- Takes drive from a robot's elbow to the mitre gear that bends the wrist. A second, independent rod turns inside it.
- Datum: front face of a small ball bearing in the driving pulley; the shaft's rear end closes that bearing in.
- Pulley hub: bore 20, from 0 to 14.
- Rear bearing 20 × 32 × 7, sealed, from 89.5 to 96.5, pressed on the shaft. Front bearing 20 × 42 × 12 from 616.5 to 628.5, sliding on it. Each needs a shoulder on the side facing the other.
- Mitre gear: bore 20, its back at 633.5. Another gear, on the rod, begins at 648.5.
- Rod: 10 diameter, steadied by two sealed needle cups, 10 × 14 × 12, one starting at 109.5 and one at the front end.
- Torque 7.2 N m at peak, reversing, at up to 4,000 rpm.
- 300 a year.

The rod inside makes this a tube. Drawn C45 tube, 25 outside and 13 inside, is turned down at both ends and opened for the needle cups. Between its bearings, 530 apart, it whirls at about 12,000 rpm, three times its top speed.

The journals are 20.01 at the rear, for a press fit, and 19.98 at the front, where the bearing slides. The full 25 between them forms the front shoulder. At the rear it would be about 2.5 too much: a sealed bearing of this size allows a shoulder of about 22.5, and a higher one can rub its seal. So the 25 is turned down to 22.4 for 1 mm beside that bearing. The cups' seats are 13.98. From the rear the bore is 14.5, so the first cup can reach its seat. The front end stops 1.2 short of the rod's gear.

Keys drive pulley and gear. A standard 6 mm key would break through into the bore, so these are low ones, 5 × 3, sunk 1.9. That still leaves only 0.85 under the rear key. At 7.2 N m its flank carries 720 N over 7 × 1.1 mm, about 94 MPa. Small flats opposite take set screws.

The part in build123d (millimetres):

```python
"""Bend shaft. z runs along it toward the wrist, from the elbow's axis (J3); the brief's datum is z = 121.5."""

from math import radians, tan
from typing import NamedTuple
from build123d import *

FOREARM_LENGTH = 790  # J3 to the wrist centre, along the forearm
GRIP = 0.02  # a bearing's M7 seat, or a pin's hole, is this much under size
TIGHT = 0.01  # a bearing's k5 journal is this much over size
EASE = 0.02
LEAD = 0.5  # lead-in chamfer


def facing(way, at):
    """The plane whose normal is that axis, at that coordinate. Its x and y are the other two axes, in order; y runs backwards for +Y, -Z and -X."""
    normal = {"X": Vector(1, 0, 0), "Y": Vector(0, 1, 0), "Z": Vector(0, 0, 1)}[way[1]]
    return Plane(normal * at, (0, 1, 0) if way[1] == "X" else (1, 0, 0), normal if way[0] == "+" else -normal)


def corners(profile):
    """A half section (diameter, z, edge) as (radius, z, arc): an edge over 0 is a chamfer, under 0 a radius; arc is signed, for the side that ends there."""
    points, out = [Vector(p[0] / 2, p[1]) for p in profile], []
    for k, (here, given) in enumerate(zip(points, profile)):
        edge = given[2] if len(given) > 2 else 0
        back, on = (points[k - 1] - here).normalized(), (points[(k + 1) % len(points)] - here).normalized()
        cut = edge if edge >= 0 else -edge / tan(radians(back.get_angle(on) / 2))
        a, b = here + back * cut, here + on * cut
        out += [(a.X, a.Y, 0), (b.X, b.Y, 0 if edge > 0 else edge * (1 if back.cross(on).Z < 0 else -1))] if edge else [(a.X, a.Y, 0)]
    return out


def section(profile):
    nodes = corners(profile)
    with BuildSketch(Plane.XZ) as half:
        with BuildLine():
            for a, b in zip([nodes[-1], *nodes], nodes):
                RadiusArc(a[:2], b[:2], b[2]) if b[2] else Line(a[:2], b[:2])
        make_face()
    return half.sketch


def prism(sketch, plane, low, high):
    with BuildPart() as solid:
        extrude(Pos(0, 0, low) * sketch, high - low, dir=(0, 0, 1))
    return plane.location * solid.part


AHEAD = facing("+X", 0)
REAR_BEARING = (20, 32, 7)
ROD_BEARING = (8, 19, 6)
NEEDLE = (10, 14, 12)
WAVE_SPRING = (25, 31.8, 2)
J5_TRACK = 114
J5_PULLEY_SCREW = 131
ROD_BEARING_Z = J5_TRACK + 1.5
SHAFT_FROM = ROD_BEARING_Z + ROD_BEARING[2]  # the bend shaft's end shuts the roll rod's bearing in the pulley
REAR_BEARING_END = 218
REAR_SHOULDER = (22.4, 1)  # across and long; the full tube would rub the rear bearing's seal
SPRING_Z = REAR_BEARING_END - REAR_BEARING[2] - WAVE_SPRING[2]  # the spring holds the bend shaft forward, against the front bearing's shoulder
FRONT_BEARING_Z, FLAT_DEEP = FOREARM_LENGTH - 52, 0.5
SHAFT_D, SHAFT_BORE, SHAFT_WAY, SHAFT_MOUTH, SHAFT_END = 25, 13, 14.5, 15.5, FOREARM_LENGTH - 21.2  # drawn tube, opened at the rear to let a needle cup in
SHAFT_JOURNAL, SHAFT_SLIDE, NEEDLE_SEAT, NEEDLE_DEEP = REAR_BEARING[0] + TIGHT, REAR_BEARING[0] - EASE, NEEDLE[1] - GRIP, NEEDLE[2] + 2
NEEDLES_Z = 231, SHAFT_END - NEEDLE[2] - 1
SHAFT_PROFILE = [(SHAFT_MOUTH, SHAFT_FROM, 0.3), (SHAFT_SLIDE, SHAFT_FROM, 0.3), (SHAFT_SLIDE, SPRING_Z - 1), (SHAFT_JOURNAL, SPRING_Z + 1), (SHAFT_JOURNAL, REAR_BEARING_END),
                 (REAR_SHOULDER[0], REAR_BEARING_END), (REAR_SHOULDER[0], REAR_BEARING_END + REAR_SHOULDER[1]), (SHAFT_D, REAR_BEARING_END + REAR_SHOULDER[1]), (SHAFT_D, FRONT_BEARING_Z),
                 (SHAFT_SLIDE, FRONT_BEARING_Z), (SHAFT_SLIDE, SHAFT_END, LEAD), (NEEDLE_SEAT, SHAFT_END, 0.3), (NEEDLE_SEAT, SHAFT_END - NEEDLE_DEEP), (SHAFT_BORE, SHAFT_END - NEEDLE_DEEP),
                 (SHAFT_BORE, NEEDLES_Z[0] + NEEDLE_DEEP), (NEEDLE_SEAT, NEEDLES_Z[0] + NEEDLE_DEEP), (NEEDLE_SEAT, NEEDLES_Z[0]), (SHAFT_WAY, NEEDLES_Z[0]), (SHAFT_WAY, SHAFT_FROM + 2), (SHAFT_MOUTH, SHAFT_FROM + 2)]
KEY = (5, 3, 12)
KEY_SUNK = 1.9
SHAFT_KEYS = (129.5, FOREARM_LENGTH - 29)


class Mitre(NamedTuple):
    """A straight mitre gear with its apex at the origin."""

    module: float
    teeth: int
    face: int
    bore: int
    hub: int
    fixing: int  # its set screw or cross pin, from the apex
    back: int


BEND_MITRE = Mitre(1.5, 30, 9, 20, 29, 30, 35)


def block(x, y, z):
    return Solid.make_box(x[1] - x[0], y[1] - y[0], z[1] - z[0], Plane((x[0], y[0], z[0])))


def cut(*solids):
    for solid in solids:
        add(solid, mode=Mode.SUBTRACT)


def flat(d, z, long, side=1):
    """A flat for a set screw, toward +x or -x."""
    return block(sorted((side * (d / 2 - FLAT_DEEP), side * d)), (-d, d), (z - long / 2, z + long / 2))


def key_seat(z, side=1):
    """A key's pocket, toward +x or -x."""
    with BuildSketch() as outline:
        with Locations((0, z)):
            SlotOverall(KEY[2], KEY[0], rotation=90)
    return prism(outline.sketch, AHEAD, *sorted((side * (REAR_BEARING[0] / 2 - KEY_SUNK), side * REAR_BEARING[0])))


SHAFT_FLATS, FLAT_LONG = (J5_PULLEY_SCREW, FOREARM_LENGTH - BEND_MITRE.fixing), 6

with BuildPart() as shaft:
    revolve(section(SHAFT_PROFILE), Axis.Z)
    cut(*[flat(REAR_BEARING[0], z, FLAT_LONG, -1) for z in SHAFT_FLATS], *[key_seat(z) for z in SHAFT_KEYS])

result = shaft.part
```
